Design the upright spindle of a honey extractor's basket. Heights are from the centre of the 8 mm ball on which it stands.

- Bearings: 10.2 mm bores, the lower from 5.8 to 13.8 mm, the upper from 524.8 to 532.8 mm; the top 1 mm of each is a flared mouth.
- Basket: two sheet arms with 12.2 mm holes are welded on, their top faces at 44.3 and 464.3 mm.
- Drive: a pinion stands on the upper bearing. Its socket, 10.1 mm round with two flats 7.1 mm apart, runs from 548.8 to 562.8 mm; it widens to a funnel below.

The drum's heights scatter by up to 3 mm, and the drive must still engage. The basket must not jump off its ball. It weighs 9 kg with combs, turns at 300 rpm, and is out of balance by 21 N. Drive torque peaks at 1.8 Nm. For washing, the pinion and upper bearing lift off upward. Honey and hot water reach it. Build rate: 3,000 a year.

Everything above the basket has to lift off, so the spindle steps down toward both ends. It is turned from 12 mm stainless 304 bar, which takes the arms' welds, with a 10 mm journal at each end. Were the whole 21 N at mid-span, the 12 mm bar would bend by about 0.3 mm.

The lower end has a 5 mm conical dimple that centres itself on the ball, and a 2 mm chamfer to find its bearing. The shoulder above that journal stays 1.5 mm off the bearing, so the weight rests on the ball alone.

The upper shoulder lies 3 mm under its bearing. The basket can rise that far and no further, and the lower journal is then still in its bore. With the drum's scatter the gap runs from 0 to 6 mm; after a rise of 6 mm, 1.6 mm of the journal's full diameter is still in the bore, below its flared mouth.

Two flats, 7 mm apart, are milled over the top 25 mm. They fill the socket's 14 mm, and still engage 11 mm if the spindle sits 3 mm low. The pinion's funnel leads them in; the 0.8 mm chamfer at the top doesn't reach the flats, and only helps the round sides into the bearing and the socket.

The model, in CadQuery:

```python
"""Spindle. Its lower end is at z = 0, 3.2 mm above the ball's centre; the heights named _Z are from the extractor's foot."""

from math import pi, radians, sin, tan
import cadquery as cq

SHAFT_Z = 671
FLOOR_Z = 86
SHAFT_D = 10
SHAFT_LEAD = 0.8
BAR_T = 6
BAR_Z = 624
BUSH_FLANGE = 2
PINION_NOSE = 15
DRIVE_FLATS, DRIVE_L, SPINDLE_FLOAT = 7, 25, 3  # the spindle's top plugs into the pinion, and may stand higher or lower in it
SPINDLE_D, BALL_D, DIMPLE_D, FOOT_LEAD = 12, 8, 5, 2
SOCKET_H = 19
SOCKET_BORE = 11.5
SOCKET_DEPTH = 13
SPINDLE_PLAY = 1.5
POINT = radians(59)  # half the angle of a drill's point
BALL_Z = FLOOR_Z + SOCKET_H - SOCKET_DEPTH - SOCKET_BORE / 2 / tan(POINT) + BALL_D / 2 / sin(POINT)
SPINDLE_Z = BALL_Z + BALL_D / 2 / sin(pi / 3) - DIMPLE_D / 2 / tan(pi / 3)
SPINDLE_L = SHAFT_Z - PINION_NOSE - SPINDLE_Z
SHOULDERS = (FLOOR_Z + SOCKET_H + BUSH_FLANGE + SPINDLE_PLAY - SPINDLE_Z, BAR_Z - BAR_T - SPINDLE_FLOAT - SPINDLE_Z)


def turned(points):
    """Revolves the outline (r, z) about z."""
    return cq.Workplane("XZ").polyline(points).close().revolve(360, (0, 0, 0), (0, 1, 0))


r, big, (low, high) = SHAFT_D / 2, SPINDLE_D / 2, SHOULDERS
spindle = turned([(0, DIMPLE_D / 2 / tan(pi / 3)), (DIMPLE_D / 2, 0), (r - FOOT_LEAD, 0), (r, FOOT_LEAD), (r, low), (big, low), (big, high), (r, high),
                  (r, SPINDLE_L - SHAFT_LEAD), (r - SHAFT_LEAD, SPINDLE_L), (0, SPINDLE_L)])
flats = (
    cq.Workplane("XY", origin=(0, 0, SPINDLE_L))
    .rarray(DRIVE_FLATS + r, 1, 2, 1)
    .rect(r, SHAFT_D)
    .extrude(-DRIVE_L)
)

result = spindle.cut(flats)
```
